- Covers the navigation lamp under each motor pod of a drone and lets its light out downward and to the sides.
- Datum: z = 0 is the pod's flat underside, z up; x = 0 is the rotor's axis, and the arm's hinge lies toward −x.
- Seat: the pod's underside, which toward the hinge becomes a frame 30 mm wide that ends at x = −84. Frame and pod cover are separate parts: from x = −48.5 to −45.6 a gap runs across between them, 5 to 6 mm deep under the lens's sides.
- Lamp: 14 mm along x, 20 mm across, 3 mm deep, centred at x = −35.
- Keep clear: a nozzle seat from x = −18 onward, screw recesses 6 mm wide at (−25, ±25), and a spray hose about 18 mm below the pod.
- It may be pressed with 100 N by a thumb.
- Water and pesticide mist must not reach the lamp. Outdoors, 0 to 40 °C.
- 2,000 needed a year.

It must be clear and survive a thumb, so I mould it in polycarbonate; acrylic would crack more readily.

The lens is a shallow tub, open at the top and sealed to the pod with silicone round its rim. A bead on the rim alone would leave the 3 mm gap between frame and pod cover open at both sides, so that gap is first filled flush with silicone across the whole 30 mm. It covers the frame's 30 mm width and runs from x = −84 to −24, which leaves 6 mm to the nozzle seat. It is 13 mm deep under the lamp and slopes up to 5 mm at the hinge end, well above the hose.

The wall is 1.6 mm throughout. If a strip 30 mm wide spans the 27 mm between the sides, 100 N bends it to 53 MPa. That is close to the material's 60, though the closed edges help, so I would test it. Solvents in some pesticides crack polycarbonate under stress, so I would also test it wetted with the spray. Corners have radii of 2.4 mm outside and 0.8 inside. This keeps the wall even and avoids sharp notches. Ends and sides lean by about 3° or more, so it leaves the mould straight. Four low ribs run along the underside.

The model, in build123d:

```python
"""Light lens."""

from build123d import *

LENS_X, LENS_END, LENS_W, LENS_WALL, LENS_LOW, LENS_HIGH, LENS_KNEE = -84, -24, 30, 1.6, 5, 13, -36
LENS_RIBS, LENS_RIB = 4, (2, 0.8)
LENS_CORNER = 1.5 * LENS_WALL  # outside; half a wall inside
FAR = 500  # past any piece


def both_sides(half):
    """An outline from its right half."""
    return [*half, *((-x, y) for x, y in reversed(half) if x)]


def polygon(points, plane=Plane.XY, inset=0, corner=0):
    """A sketch of the points, its sides moved in by inset and its corners rounded."""
    points = [Vector(p) for p in points]
    if sum(a.cross(b).Z for a, b in zip(points, points[1:] + points[:1])) < 0:
        points.reverse()
    inward = [Vector(0, 0, 1).cross(b - a).normalized() for a, b in zip(points, points[1:] + points[:1])]
    moved = [p + (m + n) * (inset / (1 + m.dot(n))) for p, m, n in zip(points, inward[-1:] + inward[:-1], inward)]
    with BuildSketch(plane) as sketch:
        Polygon(*moved, align=None)
        if corner:
            fillet(sketch.vertices(), corner)
    return sketch.sketch


def lens_form(skin):
    """Hangs from z = 0; skin below its outside."""
    side = [(LENS_X, 9), (LENS_X + 0.7, -LENS_LOW), (LENS_KNEE, -LENS_HIGH), (LENS_END - 1.2, -LENS_HIGH), (LENS_END, 9)]
    with BuildPart() as form:
        extrude(polygon(side, Plane.XZ, skin), LENS_W, both=True)
        extrude(polygon(both_sides([(LENS_W / 2 - skin, 0), (LENS_W / 2 - 1.5 - skin, -20)]), Plane.YZ), FAR, both=True, mode=Mode.INTERSECT)
        fillet(form.edges() - form.faces().sort_by(Axis.Z)[-1].edges(), LENS_CORNER - skin)
    return form.part


wide, high = LENS_RIB
with BuildPart() as lens:
    add(lens_form(0))
    with BuildPart():
        extrude(polygon([(LENS_X + 4, -LENS_LOW), (LENS_X + 4.5, -LENS_LOW - high - 0.6), (LENS_KNEE, -LENS_HIGH - high), (LENS_END - 3, -LENS_HIGH - high), (LENS_END - 2.5, -LENS_LOW)], Plane.XZ), LENS_W, both=True)
        with BuildSketch(Plane.YZ):
            with Locations((0, -20)):
                with GridLocations(LENS_W / (LENS_RIBS + 1), 1, LENS_RIBS, 1):
                    Polygon((-wide / 2 + 0.4, 0), (wide / 2 - 0.4, 0), (wide / 2 + 0.4, 20), (-wide / 2 - 0.4, 20), align=None)
        extrude(amount=FAR, both=True, mode=Mode.INTERSECT)
    add(lens_form(LENS_WALL), mode=Mode.SUBTRACT)

result = lens.part
```
